Each cart carries its ratings and warnings on two plates, side by side on the hood. Design one blank for both.

The hood's side is 3 mm painted steel. For each plate it has four 3.1 mm holes, at the corners of a rectangle 138 mm wide and 84 mm high, for 3 mm rivets. The middles of the two rectangles are 153 mm apart. The hood's upper edge is 60 mm above them, with a weld along its last 3 mm.

The text must stay readable for years of wiping and grit. Nothing else loads the plate. We need 60 a year.

Sixty blanks a year don't pay for a punch, so the plate is laser cut, outline and holes in one go. Aluminium 5052-H32, 1 mm thick, doesn't rust where grit scratches the paint, and it lies flat under four rivets. A thin coat of dark paint is the ground for the lettering, which must be engraved through it, 0.2 mm into the aluminium: if it were only printed on the paint, wiping and grit would take it off.

The outline is 150 x 96 mm, which puts 6 mm between each hole's centre and the edge. Two plates at 153 mm then leave a 3 mm gap, so neither has to be trimmed to fit. The upper edge comes 48 mm above the middle, still 9 mm below the hood's weld, and the whole plate bears on flat sheet.

The holes are 3.1 mm, the same as in the hood. The corners are rounded to 2 mm so that a wiping cloth doesn't catch.

The part in build123d (millimetres):

```python
"""Data plate."""

from build123d import *

SIDES = (-1, 1)
CUT = Mode.SUBTRACT


def grid(dx, dy, x=0, y=0):
    """Four places, dx by dy apart, about (x, y)."""
    return [(x + i * dx / 2, y + j * dy / 2) for i in SIDES for j in SIDES]


LABEL_W = 150
LABEL_H = 96
LABEL_T = 1
LABEL_RIVETS, RIVET_HOLE = grid(LABEL_W - 12, LABEL_H - 12), 3.1

with BuildPart() as plate:
    with BuildSketch():
        RectangleRounded(LABEL_W, LABEL_H, 2)
        with Locations(*LABEL_RIVETS):
            Circle(RIVET_HOLE / 2, mode=CUT)
    extrude(amount=LABEL_T)

result = plate.part
```
